- Holds the ends of the customer's lines at a robot's elbow: one 26-pin socket and two unions for 10 mm air hose.
- Datum: midway between two M6 threads in the elbow casting, 52 mm apart along x.
- The seat is as cast, and may lie 1.8 mm off.
- A turning hub, Ø256 mm about an axis along x, starts at x 45 mm. Its top is only 1 mm below the seat.
- Socket: Ø28.5 mm body, 40 mm square flange, four M3 screws on a 31 mm square.
- Unions: M20 × 1.5, 24 mm hexagon.
- Hoses are plugged and pulled by hand; splashes and spatter.
- Quantity: 300 a year.

An angle does it: a foot under the two M6 screws, and an upright leaf 76 mm high with the three connectors in a row 50 mm up. With the unions 40 mm either side of the socket, each hexagon keeps about 6 mm from the socket's flange. That makes the bracket 120 mm wide.

At that width its front end reaches x 60, over the turning hub, and the seat's error could drop the foot onto it. So I notch that end, 20 mm long and 18 mm high. Foot and bend now stop at x 40, 5 mm behind the hub, and only the raised leaf passes above it.

The sheet is 6 mm mild steel because the unions screw straight into it. Six millimetres gives an M20 × 1.5 thread four turns, and 3 mm would give two. It is laser cut, bent at 6 mm inside radius, tapped and painted.

Straight from the laser, the leaf's three free corners would be square and its edges sharp, right where hands plug the hoses. So those corners are rounded to 5 mm, and the leaf's edges are broken by 0.5 mm before the sheet is bent.

The part in FreeCAD (millimetres):

```python
"""Service bracket. z is 0 on the seat and y is 0 on the leaf's outer face, so the datum between the M6 threads lies at y -32."""

import math
import FreeCAD as App
import Part
from FreeCAD import Vector

CLEAR = {3: 3.4, 4: 4.5, 5: 5.5, 6: 6.6, 8: 9, 10: 11, 12: 13.5, 16: 17.5}


def corners(length, width):
    return [(a * length / 2, b * width / 2) for a, b in ((1, 1), (-1, 1), (-1, -1), (1, -1))]


CLAMP_SCREWS = 52
USER_HOLES = corners(31, 31)
USER_D = 29
UNION_THREAD = 20
SHEET = 6
SERVICE_WIDTH, SERVICE_HEIGHT, SERVICE_Y, SERVICE_ROW, SERVICE_SPOTS = 120, 76, 32, 50, (-40, 0, 40)
SERVICE_NOTCH = (20, 18, 3)  # length, height and corner: the bracket stands on a cast flank, so its foot and bend end behind the turning hub
LEAF_CORNER, LEAF_EDGE = 5, 0.5  # radius and edge break, since hands plug the hoses beside them


def pierce(shape, holes, thickness, at=App.Placement()):
    """Round holes (x, y, d) through a sheet."""
    tools = [Part.makeCylinder(d / 2, thickness + 2, Vector(x, y, -1)).transformed(at.toMatrix()) for x, y, d in holes]
    return shape.cut(tools)


BEND_R = SHEET


def angle_bracket(width, foot, height):
    """A foot on z = 0 that runs to -y, and a leaf whose back is y = 0."""
    bend = BEND_R + SHEET
    point = lambda y, z: Vector(-width / 2, y, z)
    middle = lambda r: point(-bend + r * math.sqrt(0.5), bend - r * math.sqrt(0.5))
    section = Part.Wire([
        Part.LineSegment(point(-foot, 0), point(-bend, 0)).toShape(),
        Part.Arc(point(-bend, 0), middle(bend), point(0, bend)).toShape(),
        Part.LineSegment(point(0, bend), point(0, height)).toShape(),
        Part.LineSegment(point(0, height), point(-SHEET, height)).toShape(),
        Part.LineSegment(point(-SHEET, height), point(-SHEET, bend)).toShape(),
        Part.Arc(point(-SHEET, bend), middle(BEND_R), point(-bend, SHEET)).toShape(),
        Part.LineSegment(point(-bend, SHEET), point(-foot, SHEET)).toShape(),
        Part.LineSegment(point(-foot, SHEET), point(-foot, 0)).toShape(),
    ])
    return Part.Face(section).extrude(Vector(width, 0, 0))


SERVICE_LEAF = App.Placement(Vector(0, -SHEET, SERVICE_ROW), App.Rotation(Vector(1, 0, 0), -90))  # on the leaf's inner face, looking to +y
SERVICE_BRACKET = (SERVICE_WIDTH, SERVICE_Y + 14, SERVICE_HEIGHT)
SERVICE_FOOT_HOLES = [(x, -SERVICE_Y, CLEAR[6]) for x in (-CLAMP_SCREWS / 2, CLAMP_SCREWS / 2)]
SERVICE_TAPS = [(x, y, 3) for x, y in USER_HOLES] + [(x, 0, UNION_THREAD) for x in SERVICE_SPOTS[::2]]

length, height, corner = SERVICE_NOTCH
bracket = angle_bracket(*SERVICE_BRACKET)

notch = Part.makeBox(2 * length, SERVICE_BRACKET[1], 2 * height, Vector(SERVICE_WIDTH / 2 - length, -SERVICE_BRACKET[1], -height))
notch = notch.makeFillet(corner, [e for e in notch.Edges if e.BoundBox.YLength > 1 and e.CenterOfMass.x < SERVICE_WIDTH / 2 and e.CenterOfMass.z > 0
                                  and e.BoundBox.XLength < 1 and e.BoundBox.ZLength < 1])
bracket = bracket.cut(notch)

leaf_corners = [e for e in bracket.Edges
                if e.BoundBox.YLength > SHEET / 2 and abs(e.CenterOfMass.x) > SERVICE_WIDTH / 2 - 1 and e.CenterOfMass.z > 2 * SHEET]
bracket = bracket.makeFillet(LEAF_CORNER, leaf_corners)  # the leaf's three free corners

top_edges = [e for e in bracket.Edges if e.CenterOfMass.z > SERVICE_HEIGHT - 0.1 and e.BoundBox.XLength > SHEET]
bracket = bracket.makeChamfer(LEAF_EDGE, top_edges)  # from the top edges it runs on round the corners and down both ends

bracket = pierce(bracket, SERVICE_FOOT_HOLES, SHEET)
bracket = pierce(bracket, [(0, 0, USER_D)] + SERVICE_TAPS, SHEET, SERVICE_LEAF)

result = bracket
Part.show(result)
```
